Each pole of a four-pole breaker has its own operating toggle, 36,000 a year, which turns 82 degrees on a 2 mm pin lying 5 mm behind the case's front, and must keep the 17.4 mm round opening there shut at every angle. Measured from that pin, a bar joining the four toggles has a socket of 10.3 x 3.4 mm with its floor at 14.2 mm and a 4.6 mm wide catch window in its lower wall; a 1.5 mm wire link acts at 6.5 mm, 81.5 degrees above the bar's direction, and two 2.4 mm posts in the case, 10.3 mm away and 109 degrees apart, end the swing; with the breaker off, the post that the toggle meets lies 168 degrees below the bar's direction. A return spring pushes at the same 6.5 mm radius, in a 2.5 mm gap beside the toggle; a finger pushes the bar with about 25 N, and if one contact has welded, that pole's link alone takes some 75 N.

A round drum keeps the opening covered however far it turns, so the toggle is a drum of 17 mm, 10 mm wide, with at least 0.2 mm of gap round it. It is moulded in flame-retardant glass-filled nylon, which insulates the finger from the inside of the breaker.

A solid drum would sink and warp. It is cored from both sides, which leaves a 1.5 mm rim, a 1.5 mm web in the middle, the hub and a boss for the link. The mould parts through the web.

The link's leg sits 8 mm deep in its socket: 75 N / (1.5 x 8 mm²) = 6.25 MPa on average. But the wire runs 1.6 mm outside the toggle's face, 5.6 mm from the middle of the leg, and so levers it: at the socket's mouth the pressure reaches 6.25 x (1 + 6 x 5.6 / 8) = 33 MPa. The nylon stands that, with a strength of some 80 MPa even when moist. On the other side, in line with it, a 1.6 mm peg takes the return spring.

A lug roughly opposite the stem reaches 10.5 mm from the axis. The posts begin at 9.1 mm, so it meets them with 1.4 mm of overlap and stops the swing inside the case. The stem fills the bar's socket, and a barb 0.35 mm proud snaps into the window.

CAD program (build123d, mm):

```python
"""Breaker toggle. A cored drum with its stem, a socket for the link, a peg for the return spring and, toward +x, a lug between the stops."""

from math import acos, asin, atan2, degrees, radians, tan
from build123d import *

TOGGLE_AT = (-10.5, 57)
TOGGLE_D = 17
TOGGLE_W = 10
TOGGLE_OFF = 38.5
CASE_WALL = 1.5
CASE_RIB = 1.2
CASE_INSIDE = 7.5
CASE_BOSS = 5
CASE_COVE = 0.6  # radius of inside corners
PIVOT = (2, 39)
PIVOT_PIN = (2, 14)
TOGGLE_SWING, TOGGLE_CRANK, TOGGLE_STEM, TOGGLE_LUG, TOGGLE_PEG = 82, (6.5, 8.5), (3.4, 14.2), (2.4, 10.5), 1.6
STOP_POST, STOP_POST_R = 2.4, 10.3
LINK_D = 1.5
LINK_Z = (-3, 6.6)
KNEE = (9.5, 7.2)
TOOTH_SLACK = 4.5
PIN_PLAY, STEM_BARB = 0.15, (4, 0.35, 1.9)  # play of moulded eyes; the barb under a stem: wide, proud, long
POLE_BLADE = (6.4, 2)
BLADE_PEG = (2.5, 9.5)
FILLET = 0.8
DRAFT = 0.5
PLAY = 0.3
SIDES = (-1, 1)
CUT = Mode.SUBTRACT


def span(size, middle=0):
    return middle - size / 2, middle + size / 2


def lean(height, draft=DRAFT):
    """How far a drafted wall draws in over its height."""
    return height * tan(radians(draft))


def prism(face, zs, draft=0, mode=Mode.ADD, on=Plane.XY, end_r=0):
    """Extrudes a face from the first height to the second, narrowing by the draft. The edges of that end may be rounded."""
    rise = (0, 0, abs(zs[1] - zs[0]))
    solid = Solid.extrude_taper(face, rise, draft) if draft else Solid.extrude(face, rise)
    if end_r:
        solid = solid.fillet(end_r, solid.faces().sort_by(Axis.Z)[-1].edges())
    if zs[1] < zs[0]:
        solid = solid.mirror(Plane.XY)
    add(solid.moved(on.location * Pos(0, 0, zs[0])), mode=mode)


def block(xs, ys, zs, draft=0, r=0, mode=Mode.ADD, on=Plane.XY, end_r=0):
    """A rectangular pad or pocket between limits."""
    with BuildSketch() as outline:
        with Locations((sum(xs) / 2, sum(ys) / 2)):
            Rectangle(abs(xs[1] - xs[0]), abs(ys[1] - ys[0]))
        if r:
            fillet(outline.vertices(), r)
    prism(outline.face(), zs, draft, mode, on, end_r)


def boss(d, zs, at=(0, 0), draft=0, mode=Mode.ADD, on=Plane.XY, end_r=0):
    """A round boss or hole."""
    with BuildSketch() as outline:
        with Locations(at):
            Circle(d / 2)
    prism(outline.face(), zs, draft, mode, on, end_r)


def rounded(corners, r=0):
    """A polygon whose corners have this radius, or their own third number."""
    with BuildSketch() as outline:
        Polygon(*[corner[:2] for corner in corners], align=None)
        for x, y, *own in corners:
            if radius := (own or [r])[0]:
                fillet(outline.vertices().sort_by_distance((x, y))[0], radius)
    return outline.face()


def polar(r, angle):
    return Vector(r, 0).rotate(Axis.Z, angle)


def bearing(way):
    return degrees(atan2(way.Y, way.X))


def meet(a, from_a, b, from_b):
    """The point at these distances from a and b, to the left of the way from a to b."""
    way = Vector(b) - Vector(a)
    return Vector(a) + polar(from_a, bearing(way) + degrees(acos((way.length ** 2 + from_a ** 2 - from_b ** 2) / (2 * way.length * from_a))))


CRANK_OFF, CRANK_ON = (Vector(TOGGLE_AT) + polar(TOGGLE_CRANK[0], TOGGLE_CRANK[1] + TOGGLE_OFF - turn) for turn in (0, TOGGLE_SWING))
KNEE_ON = Vector(PIVOT) + KNEE
LINK_L = (KNEE_ON - CRANK_ON).length
KNEE_OFF = meet(CRANK_OFF, LINK_L, PIVOT, Vector(KNEE).length)
CLOSER_SWING = bearing(KNEE_OFF - PIVOT) - bearing(Vector(KNEE))
CRADLE_SWING = CLOSER_SWING - TOOTH_SLACK
CRADLE = Pos(PIVOT) * Rot(0, 0, CRADLE_SWING)
ARM_PEG = CRADLE * Pos(0, BLADE_PEG[1])
OFF_POST = meet(ARM_PEG.position, (POLE_BLADE[0] + STOP_POST) / 2, TOGGLE_AT, STOP_POST_R)  # the case's post that stops the toggle at OFF; the breaker's contact arm, when open, rests on it too
LUG_ASIDE = degrees(asin((TOGGLE_LUG[0] + STOP_POST) / 2 / STOP_POST_R))
LUG_OFF = bearing(OFF_POST - TOGGLE_AT) - LUG_ASIDE
LINK_SOCKET = polar(TOGGLE_CRANK[0], TOGGLE_CRANK[1] + TOGGLE_OFF - LUG_OFF)

stem, half, web = Plane.XY.rotated((0, 0, TOGGLE_OFF - LUG_OFF)), TOGGLE_W / 2, CASE_WALL / 2
(wide, proud, long), under, end = STEM_BARB, -TOGGLE_STEM[0] / 2, TOGGLE_STEM[1]
with BuildSketch() as drum:
    Circle(TOGGLE_D / 2)
    Rectangle(TOGGLE_STEM[0], TOGGLE_LUG[1], rotation=TOGGLE_OFF - LUG_OFF, align=(Align.CENTER, Align.MIN))
    Rectangle(*TOGGLE_LUG[::-1], align=(Align.MIN, Align.CENTER))
    fillet(drum.edges().filter_by(GeomType.LINE).vertices().group_by(SortBy.DISTANCE)[0], CASE_COVE)
with BuildSketch() as coring:
    Circle(TOGGLE_D / 2 - CASE_WALL)
    with Locations(LINK_SOCKET):
        Circle(LINK_D / 2 + CASE_RIB - lean(half), mode=CUT)
    fillet(coring.vertices().group_by(SortBy.DISTANCE)[-1], FILLET)
    Circle(CASE_BOSS / 2 - lean(half), mode=CUT)
with BuildPart() as toggle:
    block(span(TOGGLE_STEM[0]), (0, end), span(TOGGLE_W), r=0.4, on=stem)
    prism(rounded([(0, end - long), (under, end - 0.4), (under - proud, end - long + 0.5), (under - proud, end - long)]), span(wide), on=stem)
    for side in SIDES:
        prism(drum.face(), (0, side * half), DRAFT)
        prism(coring.face(), (side * half, side * web), DRAFT, CUT, end_r=CASE_COVE)
    boss(TOGGLE_PEG, (-half, PLAY - CASE_INSIDE), LINK_SOCKET)
    boss(LINK_D + PIN_PLAY, (half, LINK_Z[0] - 0.1), LINK_SOCKET, mode=CUT)
    Hole((PIVOT_PIN[0] + PIN_PLAY) / 2)

result = toggle.part
```
